A coolant outlet in a tool holder's block is kept spare for a second jet. Until then a removable plug shuts it.

- Outlet, measured from the block's front face: M6 thread to 13 mm deep, with an 8.8 mm recess, 1.15 mm deep, round its mouth.
- Seal: O-ring 6 × 1.5 in that recess.
- Pressure 20 bar, which pushes on the recess with about 120 N.
- Neighbour: a 71 mm flange spins 5 to 9 mm ahead of the face. The outlet lies 41.5 mm from its axis, so the plug's radius there must stay under 6 mm.
- The plug may stand up to 25 mm out of the face.
- Removed from the front with a 3 mm hexagon key.
- Coolant and chips. 600 a year.

The spinning flange and the O-ring's recess leave a narrow choice of diameter. A 10 mm body covers the 8.8 mm recess with 0.6 mm to spare all round, and passes the flange with a 1 mm gap.

The body seats metal to metal on the block, which sets the O-ring's squeeze at 1.5 to 1.15 mm however hard the plug is tightened. The M6 stud is 11 mm long and stops short of the 13 mm thread. A 2 mm relief under the body lets it seat flat.

It is turned from both ends in 42CrMo4 and blackened. The 3 mm socket is broached 2.5 mm deep over a drilled hole that takes the chips. Above the body are a 5 mm neck and a 7 mm head, 16 mm from the face in all.

The model, in build123d:

```python
"""Outlet plug."""

from math import radians, tan
from build123d import *

EDGE = 0.5
PLUG_D = 10
PLUG_BODY = 10
PLUG_NECK_D = 5
PLUG_NECK = 2
PLUG_HEAD_D = 7
PLUG_L = 16
PLUG_CHAMFER = 0.8
PLUG_THREAD = 6
PLUG_STUD = 11
PLUG_RELIEF = 4.6
PLUG_HEX = 3
PLUG_SOCKET = 2.5
UP = (Align.CENTER, Align.CENTER, Align.MIN)
DOWN = (Align.CENTER, Align.CENTER, Align.MAX)


def turned(*outline):
    """A solid of revolution about Z from (diameter, z) corners."""
    with BuildPart() as solid:
        with BuildSketch(Plane.XZ):
            with BuildLine():
                Polyline(*[(d / 2, z) for d, z in outline], close=True)
            make_face()
        revolve(axis=Axis.Z)
    return solid.part


def ring(bore, outside, z, length):
    return turned((bore, z), (outside, z), (outside, z + length), (bore, z + length))


def drilled(d, depth):
    """A blind hole down from z = 0, with the drill's point."""
    return turned((0, 0), (d, 0), (d, -depth), (0, -depth - d / 2 / tan(radians(59))))


with BuildPart() as plug:
    Cylinder(PLUG_D / 2, PLUG_BODY, align=UP)
    chamfer(plug.edges().sort_by(Axis.Z)[-1], PLUG_CHAMFER)
    Cylinder(PLUG_HEAD_D / 2, PLUG_L, align=UP)
    Cylinder(PLUG_THREAD / 2, PLUG_STUD, align=DOWN)
    ends = plug.edges().sort_by(Axis.Z)
    chamfer([ends[0], ends[-1]], PLUG_CHAMFER)
    add(ring(PLUG_NECK_D, PLUG_D, PLUG_BODY, PLUG_NECK), mode=Mode.SUBTRACT)
    add(ring(PLUG_RELIEF, PLUG_D, -PLUG_NECK, PLUG_NECK), mode=Mode.SUBTRACT)
    with Locations((0, 0, PLUG_L)):
        add(drilled(PLUG_HEX, PLUG_SOCKET + EDGE), mode=Mode.SUBTRACT)
    with BuildSketch(Plane.XY.offset(PLUG_L)):
        RegularPolygon(PLUG_HEX / 2, 6, major_radius=False)
    extrude(amount=-PLUG_SOCKET, mode=Mode.SUBTRACT)

result = plug.part
```
